- Takes the blow of a shock absorber when a robot's vertical arm overruns. One stop serves each end of the stroke; both are to be the same piece, 600 a year.
- It stands on a 12 mm slide plate. Distances are from that plate's face and from the arm's centreline.
- The absorber's 12 mm tip strikes 20 off the plate and 34 from the centreline, along the arm, with 4.4 kN.
- The arm's face passes 30 off the plate. A guide carriage reaches 22 from the centreline; the plate ends at 64.
- Behind the lower stop is an M4 socket screw with a 7 mm head, 40 from the centreline and 19 from the struck face. It must be reachable with the stop in place.
- Blows are rare, but the stop must not shift.

A plain block fits the corner between guide carriage and plate edge: 28 thick, 36 wide, 50 along the stroke. It clears the arm by 2 mm and the carriage by 4. Flat bar isn't stocked at 36 x 28, so 6061-T6 of 40 x 30 is sawn to length and milled on one broad and one narrow side. It needs only drilling, counterboring and reaming after that.

Friction alone shouldn't hold 4.4 kN, so a 6 mm dowel in the line of the blow takes it in shear: 4,400 / 28.3 = 156 MPa, which an unhardened pin bears in a rare blow, helped by the screws' grip. Two M6 screws, 34 apart and counterbored, hold the block against tipping. The blow acts 20 mm off the plate, which is 88 N·m and puts about 2 kN on the harder-worked screw.

The screws lie 53 from the centreline, 19 outside the blow. With the dowel between them, the block would also try to turn. The screws would have to resist that with about 2.5 kN each, but a grip of some 10 kN gives only about 2 kN each at a friction of 0.2. The block could therefore turn by about 1° in a blow, until the 0.3 mm of play round each screw is used up, and it must not shift. So the dowel is 34 from the centreline, where the blow has no lever on it. It is also 10 above the block's middle, which leaves 10 mm of metal between it and the 8 mm hole; level with the middle, only 1.5 mm would be left. The slide plate's designer is asked to put the plate's dowel hole for each stop in the same place.

An 8 mm hole runs through the block over the M4 screw. In the upper stop it is simply unused, which keeps both pieces alike.

The model, in build123d:

```python
"""Lift stop. The arm's shock absorber lands on it; a dowel and two screws take the blow.

x and y run from the arm's centreline, with the slide plate's face at x = 60; z runs up from the stop's middle.
"""

from collections import namedtuple
from itertools import product as combinations
from build123d import *

NOSE = (1, 0, 0)
TAIL = (-1, 0, 0)
FRONT = (0, 1, 0)
Screws = namedtuple("Screws", "code way spots")  # the way their heads look, and where they bear
Guide = namedtuple("Guide", "width height waist hole sink_d sink top gap block_w block_l steel_l holes thread deep")


def about(middle, half):
    return middle - half, middle + half


def grid(*rows):
    """Every point that the given coordinates, or tuples of them, make."""
    return list(combinations(*(row if isinstance(row, tuple) else (row,) for row in rows)))


def facing(point, way, across=None):
    """The place at a point whose z looks that way."""
    return Location(Plane(point, x_dir=across, z_dir=way))


CARRIAGE = Pos(1756, 0, 650)
SLIDE = CARRIAGE * Pos(-130, 190, 240)
ARM = SLIDE * Pos(0, 0, -420)
LIFT_RANGE = (-690, 110)
CLEARANCE = {3: 3.4, 4: 4.5, 5: 5.5, 6: 6.6, 8: 9, 12: 13.5}
COUNTERBORE = {3: 6.5, 4: 8, 5: 10, 6: 11}
LEAD_IN = 0.5
DOWEL, DOWEL_SEAT = (6, 20), 12  # pressed into one piece; the other slips on, so deep
GUIDE_15 = Guide(15, 15, 11, 4.5, 7.5, 5.3, 28, 4.3, 34, 61.4, 39.4, (26, 26), 4, 5)
ABSORBER_L = 100
OVERRUN = 5
KICK_RAIL_Z = (25, 98)
SLIDE_X = (60, 72)
KICK_BLOCK_Y = about(0, 53)
KICK_BLOCK_Z = tuple(z + CARRIAGE.position.Z - SLIDE.position.Z for z in KICK_RAIL_Z)
ARM_L = 1250
ARM_CAP_T = 12
LIFT_ENDS = [SLIDE.position.Z - ARM.position.Z - end for end in LIFT_RANGE]  # the slide's height on the arm
ABSORBER_AT = (40, -34)  # x and y of the blow
ABSORBER_IN_WRIST = 16
STOP_X, STOP_Y, STOP_H, STOP_LINE, STOP_SUNK = (32, SLIDE_X[0]), (-62, -26), 50, -53, 4.5
LIFT_STOPS = [Pos(0, 0, ARM_L + ARM_CAP_T - ABSORBER_L - LIFT_ENDS[0] - OVERRUN - STOP_H / 2), Pos(0, 0, ABSORBER_L - ABSORBER_IN_WRIST - LIFT_ENDS[1] + OVERRUN + STOP_H / 2)]
STOP_SCREWS, STOP_DOWEL = Screws("ISO4762 M6x35", TAIL, grid(STOP_X[0] + STOP_SUNK, STOP_LINE, about(0, 17))), facing((STOP_X[1], ABSORBER_AT[1], 10), TAIL)  # the dowel is in the line of the blow, and clear of the key's way
STOP_KEY_WAY = (KICK_BLOCK_Y[0] + GUIDE_15.holes[0] / 2, KICK_BLOCK_Z[0] + GUIDE_15.holes[1] / 2 - LIFT_STOPS[1].position.Z)  # to a screw of the kick block behind the lower stop
CUT = Mode.SUBTRACT


def outline(corners):
    """A sketch through corners (u, v) or (u, v, radius)."""
    with BuildSketch() as sketch:
        Polygon(*[corner[:2] for corner in corners], align=None)
        for u, v, radius in (corner for corner in corners if len(corner) == 3):
            fillet(sketch.vertices().sort_by_distance((u, v, 0))[0], radius)
    return sketch.sketch


def block(x, y, z, mode=Mode.ADD):
    with Locations((x[0], y[0], z[0])):
        Box(x[1] - x[0], y[1] - y[0], z[1] - z[0], align=Align.MIN, mode=mode)


def along(axis, spot, at):
    """The place on a line along an axis, through a spot given by its two other coordinates."""
    u, v = spot
    return {"x": facing((at, u, v), NOSE, FRONT), "y": facing((u, at, v), FRONT, NOSE), "z": Pos(u, v, at)}[axis]


def rods(axis, spots, d, span, mode=Mode.ADD):
    with Locations(*[along(axis, spot, sum(span) / 2) for spot in spots]):
        Cylinder(d / 2, span[1] - span[0], mode=mode)


def turn(profile, mode=Mode.ADD):
    """Revolves corners (radius, z) about z."""
    revolve(Plane.XZ * outline(profile), Axis.Z, mode=mode)


def sink(places, profile):
    """Cuts a hole at each place; profile: (diameter, depth) down its -z."""
    with BuildPart() as tool:
        turn([(0, -profile[0][1]), *[(d / 2, -depth) for d, depth in profile], (0, -profile[-1][1])])
    with Locations(*places):
        add(tool.part, mode=CUT)


def seat(places, d, depth):
    """A reamed or bored seat with its lead-in."""
    sink(places, [(d + 2 * LEAD_IN, 0), (d, LEAD_IN), (d, depth)])


def sizes(code):
    """Standard, thread and length of a screw."""
    standard, size = code.split(" M")
    return standard, *map(int, size.split("x"))


def seats(screws, places=(Location(),)):
    return [place * facing(spot, screws.way) for place in places for spot in screws.spots]


def clear(screws, grip, places=(Location(),), sunk=0):
    """Clearance holes through the grip, countersunk for such a screw, or counterbored so deep."""
    standard, d, _ = sizes(screws.code)
    hole = CLEARANCE[d]
    if standard == "ISO10642":
        mouth = [(2.24 * d, 0), (hole, (2.24 * d - hole) / 2)]
    else:
        mouth = [(COUNTERBORE[d], -sunk), (COUNTERBORE[d], 0), (hole, 0)] if sunk else [(hole, 0)]
    sink(seats(screws, places), mouth + [(hole, grip)])


def dowel_seats(places):
    """The blind seats of the piece that slips onto them."""
    seat([place * Rot(180, 0, 0) for place in places], DOWEL[0], DOWEL_SEAT)


with BuildPart() as stop:
    block(STOP_X, STOP_Y, about(0, STOP_H / 2))
    clear(STOP_SCREWS, STOP_X[1] - STOP_X[0] - STOP_SUNK, sunk=STOP_SUNK)
    dowel_seats([STOP_DOWEL])
    rods("x", [STOP_KEY_WAY], COUNTERBORE[4], STOP_X, CUT)

result = stop.part
```
